Please design the pin on which a nail clipper's storage lock turns. Heights are from the back face of the blade that carries it.

- Blade: 2.8 thick, hole 4.1, countersunk 90° to 5.5 across on the far face. Plastic is later moulded over that face, so nothing may stand proud of it.
- Behind the blade, in order: a lever 1.52 thick with a 5.4 hole, which must turn freely; a wave washer, 9 x 5.4, to be held at 0.55 high, where it gives 27 N; a plain washer, 4.3 bore, 0.8 thick.
- The lever and washers go on after moulding, and closing the pin must not press on the plastic.

The locked tool puts 95 N sideways on the pin through the lever. It gets wet. 200,000 a year.

The two ends are closed at different times, so the pin has a shoulder for each. It is cold headed from soft 304 wire, which rivets without cracking and doesn't rust.

The middle is a journal 5.2 mm in diameter and 2.07 mm long: the lever's 1.52 plus the washer's 0.55. That length sets the lever's friction, whatever force closes the rivet.

The solid end, 4 mm in diameter, is riveted into the countersink while the blade is still bare, and finishes flush. The other end is 4 mm with a 3.3 mm bore, so it rolls over the plain washer with little force. The washer seats on the journal, which passes that force to the steel and not to the plastic. The blade has plastic under it by then, so the fixture must clamp it where it is bare, from 4 mm beside the pin's axis.

The model shows both ends closed, with 1.1 mm of the bore's depth left. On the blank both ends are straight: the solid one is 3.2 mm long, to fill the countersink, and the hollow one 2.2 mm, bored 2.1 mm deep. Its rim takes 5.7 mm³, which is 1.4 mm of tube beyond the washer.

The lock's load is small: 95 N on 4 mm by the 2.1 mm of plain hole is 11 MPa.

The model, in CadQuery:

```python
"""Lock rivet, drawn with both ends closed. Two shoulders. An orbital riveter sets the solid end flush in the bare blade's countersink, on a steel anvil. After moulding,
it rolls the hollow end over the washer, and the journal passes that force to the blade."""

import cadquery as cq

BLADE_T = 2.8
LOCK_T = 1.52
LOCK_WAVE, LOCK_WASHER = (9, 5.4, 0.55), (9, 4.3, 0.8)  # outside, bore and fitted height of the wave washer and of ISO 7089 M4
JOURNAL_D, JOURNAL_L = 5.2, LOCK_T + LOCK_WAVE[2]  # the rivet's middle, whose length sets the lever's friction
RIVET_D, RIVET_BORE, RIVET_BORE_DEPTH = 4, 3.3, 1.1
RIVET_HEAD, RIVET_RIM_H = 5.5, 0.4
RIVET_HEAD_H = (RIVET_HEAD - RIVET_D) / 2  # a 90 degree head, flush with the tang, so that the PP over it is whole
RIVET_GRIP = JOURNAL_L + LOCK_WASHER[2]

journal = cq.Workplane("XY").circle(JOURNAL_D / 2).extrude(-JOURNAL_L)
head = cq.Workplane(
    obj=cq.Solid.makeCone(RIVET_D / 2, RIVET_HEAD / 2, RIVET_HEAD_H, pnt=cq.Vector(0, 0, BLADE_T - RIVET_HEAD_H))
)
shank = cq.Workplane("XY", origin=(0, 0, BLADE_T)).circle(RIVET_D / 2).extrude(-(BLADE_T + RIVET_GRIP))
rim = (
    cq.Workplane("XY", origin=(0, 0, -RIVET_GRIP))
    .circle(RIVET_HEAD / 2)
    .extrude(-RIVET_RIM_H)
    .faces("<Z")
    .edges()
    .fillet(0.8 * RIVET_RIM_H)
)
bore = (
    cq.Workplane("XY", origin=(0, 0, -RIVET_GRIP - RIVET_RIM_H))
    .circle(RIVET_BORE / 2)
    .extrude(RIVET_BORE_DEPTH)
)

result = journal.union(shank).union(head).union(rim).cut(bore)
```
